Four million of these a year go onto the spring blades of a changeover relay. The part must switch 10 A at 250 V AC or 30 V DC on both of its sides: it rests against one fixed contact and is carried across to the other.

The blade is 0.25 mm thick and 4 mm wide at its end, with a 1.35 mm hole. The fixed contacts are domed, 2.8 mm across, and their crowns are 2.2 mm apart. At least 0.5 mm of air must open on the side that is off. Contact force is 0.2 to 0.5 N, and the blade may hold the part up to 4.5 degrees out of parallel. It must not loosen in the blade, since all the current passes through that joint.

Both sides switch the same load, so both get the same face: 2.8 mm across, like the contacts they meet, and domed by 0.15 mm. The dome slopes 12 degrees at its rim, so a tilt of 4.5 degrees never brings an edge to bear.

Thickness follows from the space. Of the 2.2 mm between crowns I leave 0.55 mm as gap, which gives 1.65 mm. Less the 0.25 mm blade, each head is 0.7 mm high.

I choose a single rivet of silver. The first head and a 1.3 mm shank are cold headed from wire; the shank goes through the blade, and a cupped anvil upsets the second head to the same dome. That head needs 2.9 mm of shank, or 2.2 diameters, about as much as one blow can gather without buckling. The two heads clamp the blade between them over the full 2.8 mm, which keeps the joint tight.

CAD program (FreeCAD, mm):

```python
"""Moving contact."""

import math

import FreeCAD as App
import Part
from FreeCAD import Vector

BUTTON_D = 2.8
BUTTON_H = 0.7
DOME = 0.15
SHANK_D = 1.3
BLADE_T = 0.25


def button():
    """The domed head of a contact rivet."""
    r = BUTTON_D / 2
    dome_r = (r**2 + DOME**2) / (2 * DOME)
    half = math.asin(r / dome_r) / 2
    top = Vector(0, 0, BUTTON_H)
    mid = Vector(dome_r * math.sin(half), 0, BUTTON_H - dome_r * (1 - math.cos(half)))
    rim = Vector(r, 0, BUTTON_H - DOME)
    sides = Part.makePolygon([top, Vector(0, 0, 0), Vector(r, 0, 0), rim])
    dome = Part.Arc(rim, mid, top).toShape()
    profile = Part.Face(Part.Wire(sides.Edges + [dome]))
    return profile.revolve(Vector(0, 0, 0), Vector(0, 0, 1), 360)


shank = Part.makeCylinder(SHANK_D / 2, BLADE_T, Vector(0, 0, -BLADE_T))

# the second head is upset in a cupped anvil
second = button()
second.Placement = App.Placement(Vector(0, 0, -BLADE_T), App.Rotation(Vector(1, 0, 0), 180))

result = button().fuse([shank, second]).removeSplitter()
Part.show(result)
```
